This is the spine of a lamp tower: ten tubes stand round it between two plates. Datum: the lower plate's top face, on the tower's axis. The upper plate's underside must be 1,229 mm up, with an 8 mm flange plate between it and the spine. That spacing gives the tubes 1.6 mm of end play. Both plates have 9 mm holes for M8 screws on a 30 mm square, and 4.1 mm dowel holes at (26.6, 26.6) and (−26.6, −26.6). The tubes stand at a radius of 160 mm, and each one's upper holder must line up with its lower. The spine also carries five ballasts and three smaller boxes, each about 30 mm wide and up to 280 mm long over its flange, all inside a ring of 216 mm bore. Someone may push the tower with 80 N, which makes 89 N m at the foot. 40 a year; no welding.

Eight devices, each 30 mm wide, suit a 60 × 60 mm slotted profile: two slots on each of four faces make eight lanes, and any device can be moved along its own. The stock is 6063 aluminium.

The length is 1,229 − 8 = 1,221 mm, sawn square. The saw cut and the flange plate alone set the plates' distance, so nothing is left to adjust.

Both ends are tapped M8, 25 mm deep, in the profile's four cores. The push of 89 N m pulls about 0.9 kN on each of the two most loaded screws.

The screws don't fix the angle. Their 0.5 mm of play at a 21 mm radius makes nearly 4 mm at the tubes, and both ends have it, so the upper holders could stand 7.5 mm off the lower. Two 4 mm dowels in each end, at a 38 mm radius, in holes opened out from the profile's corner channels, cut that to about 0.2 mm for each end, 0.4 mm in all.

CAD program (build123d, mm):

```python
"""Column. Sawn square and not welded, so that its length sets the holders apart."""

from build123d import *

BAR, BAR_CORE, BAR_THREAD, BAR_VOID = 30, 6.8, 25, (23.2, 3.4)  # slot-8 aluminium profile
BAR_SLOT = [(4.1, 15), (4.1, 12.8), (8.25, 12.8), (8.25, 10.2), (4.05, 6)]
TOWER_H = 1229  # between the plates: 1.6 of play for the longest tube
COLUMN_W = 2 * BAR
COLUMN_FLANGE_T = 8
COLUMN_VOID = [(4.75, 27.8), (4.75, 24.4), (9.4, 19.5), (9.4, 0)]
COLUMN_LENGTH = TOWER_H - COLUMN_FLANGE_T
DOWEL_D = 4
DOWEL_DEPTH = 13
FLIP = Rot(180, 0, 0)
SIDES = (1, -1)


def fourfold(x, y):
    return [(sx * x, sy * y) for sx in SIDES for sy in SIDES]


def grid(dx, dy):
    return fourfold(dx / 2, dy / 2)


def on(points, z, turn=Location()):
    return [Pos(x, y, z) * turn for x, y in points]


CORES = grid(BAR, BAR)
DOWELS = [(s * (BAR + BAR_VOID[0]) / 2, s * (BAR + BAR_VOID[0]) / 2) for s in SIDES]


def rounded(corners):
    """A polygon from (x, y) or (x, y, radius)."""
    if sum(a[0] * b[1] - b[0] * a[1] for a, b in zip(corners, corners[1:] + corners[:1])) < 0:
        corners = corners[::-1]
    with BuildSketch() as outline:
        Polygon(*[c[:2] for c in corners], align=None)
        for x, y, *radius in corners:
            if radius and radius[0]:
                fillet(outline.vertices().sort_by_distance((x, y, 0))[0], radius[0])
    return outline.sketch


def slot_section():
    return mirrored([(4.1, BAR)] + BAR_SLOT[1:])


def column_section():
    with BuildSketch() as section:
        RectangleRounded(COLUMN_W, COLUMN_W, 2)
        with PolarLocations(0, 4):
            add(mirrored(COLUMN_VOID), mode=Mode.SUBTRACT)
            with Locations([(s * BAR / 2, BAR / 2) for s in SIDES]):
                add(slot_section(), mode=Mode.SUBTRACT)
            with Locations(DOWELS[0]):
                Circle(BAR_VOID[1] / 2, mode=Mode.SUBTRACT)
        with Locations(CORES):
            Circle(BAR_CORE / 2, mode=Mode.SUBTRACT)
    return section.sketch


def mirrored(half):
    """A polygon from the corners of its +x half."""
    return rounded(half + [(-x, *rest) for x, *rest in half[::-1]])


with BuildPart() as column:
    extrude(column_section(), COLUMN_LENGTH)
    for points, d, depth in ((CORES, 8, BAR_THREAD), (DOWELS, DOWEL_D, DOWEL_DEPTH)):
        with Locations(on(points, COLUMN_LENGTH) + on(points, 0, FLIP)):
            Hole(d / 2, depth)

result = column.part
```
